The shoulder is the upright post on which one leg of a desk walker swings, ±15°. Datum: the lower deck's top face and the post's own axis, x outward along the leg.

- Lower deck: z -2.5 to 0, hole 10.5 mm, countersunk at 90° to 12.5 mm on top.
- Upper deck: z 44 to 46.5, hole 10.5 mm.
- C-clips, 1.5 mm thick for an 8.8 mm neck, go on outside both decks.
- Hip pin: 10.1 mm, level, across the leg at z 12.5. Its two link plates stand 9.6 mm either side of the middle.
- A rod, 2.6 mm wide and 3.5 mm deep, slides through at x 5, z 27.7 and rises outward at 18° to 29°. It must be held there with no more than a running fit at any tilt: it presses up with 5 N while the leg stands, and down while it is lifted.

The foot pushes up with 1.6 N, 80 mm out. 120 a year, no tooling.

Two things matter here: round journals, and a guide that lets the rod tilt without rattling. I print the shoulder upright in PLA, so that both 10.1 mm journals come out round. The deck holes then share the foot's 128 N mm as under 3 N each. A 45° cone above the lower journal rests in the deck's countersink and prints without support.

The rod runs in a slot 3.2 mm wide. A plain hole would have to be tall enough for every angle and would leave the leg loose. Two rounded lips of 4 mm radius face each other instead, 3.9 mm apart, so the rod rocks between them with 0.4 mm of play. The upper one takes the body's weight, the lower one lifts the leg.

Cheeks 18.8 mm across fill the space between the link plates, with 0.2 mm a side, and give the hip pin a long bearing. Slot and cross bores have 45° roofs, so they don't sag. The cheeks' round undersides do need support from the bed: they start level in the air at z 5.75, 1.9 mm out past the post. Two further cross holes save weight.

The part in build123d (millimetres):

```python
"""Shoulder. Upright, x outward along the leg. The rod slides between two lips in the slot: the lower one lifts the leg, the upper one takes the body's weight."""

from math import cos, radians, sin
from build123d import *

HOLE_D = 10.5
RUN_PLAY = 0.4
PIN_D = HOLE_D - RUN_PLAY
POST_BORE = 4
POST_BORE_DEPTH = 5
NECK_D = 8.8
GROOVE_W, GROOVE_LEDGE = 1.7, 0.1
HEAD_H = 1.3
END_PLAY = 0.1
STUD_H = END_PLAY + GROOVE_W + HEAD_H
EDGE, ROUND = 0.4, 0.7
SIDE_PLAY = 0.2
DECK_T = 2.5
TOP_Z = 44
ROD_H = 3.5
ROD_T = 2.6
SHOULDER_D, CHEEK_W = 15, 13.5
SHOULDER_CONE = 1
HIP_Z = 12.5
SHOULDER_HOLES = [(HIP_Z, HOLE_D), (24, 7.5), (35.5, HOLE_D)]
POCKET_X, POCKET_ROWS, POCKET_R, POCKET_DEPTH = 5.5, (19.2, 28.8), 1.8, 1.5  # three-cornered, between the holes
SLOT_W, SLOT_SPAN = ROD_T + RUN_PLAY + SIDE_PLAY, (15, 32)
GUIDE, GUIDE_TILT, LIP_R, LIP_X = (5, 27.7), 23, 4, 2  # where the rod slides between the slot's lips, with a running fit
PAD_T = 2.5
KNEE_GAP = 6.9
CHEEK_HALF = KNEE_GAP + PAD_T


def polar(length, angle):
    return Vector(length * cos(radians(angle)), length * sin(radians(angle)))


def stud_outline(seat, way=1):
    """Radius and height of a pin's end beyond the face at seat: the clip's groove and the head."""
    r, ledge, neck = PIN_D / 2, PIN_D / 2 - GROOVE_LEDGE, NECK_D / 2
    low, high = END_PLAY, END_PLAY + GROOVE_W
    steps = [(r, low), (ledge, low), (neck, low + ledge - neck), (neck, high - ledge + neck), (ledge, high), (r, high), (r, STUD_H - EDGE), (r - EDGE, STUD_H)]
    return [(x, seat + way * z) for x, z in steps]


def turned(outline):
    """A solid of revolution about z from (radius, height) points."""
    return Solid.revolve(Face(Wire.make_polygon([(r, 0, z) for r, z in outline])), 360, Axis.Z)


def teardrop(r):
    """A lying bore whose roof slopes at 45 degrees up to a short bridge, so that it doesn't sag"""
    with BuildSketch(mode=Mode.PRIVATE) as bore:
        Circle(r)
        with Locations((0, r * sin(radians(45)))):
            Trapezoid(2 * r * cos(radians(45)), r * (1 - sin(radians(45))) + EDGE, 45, align=(Align.CENTER, Align.MIN))
    return bore.sketch


def gable(width, sill, eaves):
    """The section of the shoulder's slot, with a roof that slopes at 45 degrees."""
    corners = [(-width / 2, sill), (width / 2, sill), (width / 2, eaves), (0, eaves + width / 2), (-width / 2, eaves)]
    return Face(Wire.make_polygon([(0, y, z) for y, z in corners]))


r, pin, top = SHOULDER_D / 2, PIN_D / 2, TOP_Z - SIDE_PLAY
ends, cone = (-DECK_T - STUD_H, TOP_Z + DECK_T + STUD_H), -SHOULDER_CONE - SIDE_PLAY + END_PLAY
bore = POST_BORE / 2
column = [(0, ends[0] + POST_BORE_DEPTH + bore), (bore, ends[0] + POST_BORE_DEPTH), (bore, ends[0]), *stud_outline(-DECK_T, -1)[::-1], (pin, cone), (r, cone + r - pin),
          (r, top - EDGE), (r - EDGE, top), (pin, top), *stud_outline(TOP_Z + DECK_T), (bore, ends[1]), (bore, ends[1] - POST_BORE_DEPTH), (0, ends[1] - POST_BORE_DEPTH)]
low, high = SHOULDER_HOLES[0][0], SHOULDER_HOLES[-1][0]
upper_lip, lower_lip = [Vector(GUIDE) + polar(LIP_R + (ROD_H + RUN_PLAY) / 2, GUIDE_TILT + way) for way in (90, -90)]
# The rod's slot, less the two lips across it
with BuildPart(mode=Mode.PRIVATE) as slot:
    extrude(gable(SLOT_W, *SLOT_SPAN), SHOULDER_D, both=True)
    with BuildSketch(Plane.XZ):
        with Locations(upper_lip, lower_lip):
            Circle(LIP_R)
        with Locations(lower_lip):
            Rectangle(2 * LIP_R, lower_lip.Y, align=(Align.CENTER, Align.MAX))
        with Locations((LIP_X, 0)):
            Rectangle(SHOULDER_D, top, align=(Align.MIN, Align.MIN), mode=Mode.INTERSECT)
    extrude(amount=CHEEK_HALF, both=True, mode=Mode.SUBTRACT)
with BuildPart() as shoulder:
    with BuildSketch(Plane.XZ):
        with Locations((0, (low + high) / 2)):
            SlotCenterToCenter(high - low, CHEEK_W, rotation=90)
    extrude(amount=CHEEK_HALF, both=True)
    fillet(shoulder.edges().filter_by(lambda e: abs(abs(e.center().Y) - CHEEK_HALF) < 1e-4), ROUND)
    add(turned(column))
    with BuildSketch(Plane.XZ.offset(CHEEK_HALF), Plane.XZ.offset(-CHEEK_HALF)):
        for z in POCKET_ROWS:
            Polygon((POCKET_X, z - POCKET_R), (POCKET_X, z + POCKET_R), (POCKET_X - POCKET_R, z), align=None)
        mirror(about=Plane.YZ)
    extrude(amount=POCKET_DEPTH, both=True, mode=Mode.SUBTRACT)
    add(slot.part, mode=Mode.SUBTRACT)
    # Hip bore and lightening holes
    with BuildSketch(Plane.XZ):
        for z, d in SHOULDER_HOLES:
            with Locations((0, z)):
                add(teardrop(d / 2))
    extrude(amount=CHEEK_HALF, both=True, mode=Mode.SUBTRACT)
    for z, d in SHOULDER_HOLES:
        with Locations(*[Location((0, way * CHEEK_HALF, z), (way * 90, 0, 0)) for way in (1, -1)]):
            Cone(d / 2 + EDGE, d / 2 - EDGE, 2 * EDGE, align=(Align.CENTER, Align.CENTER, Align.MIN), mode=Mode.SUBTRACT)

result = shoulder.part
```
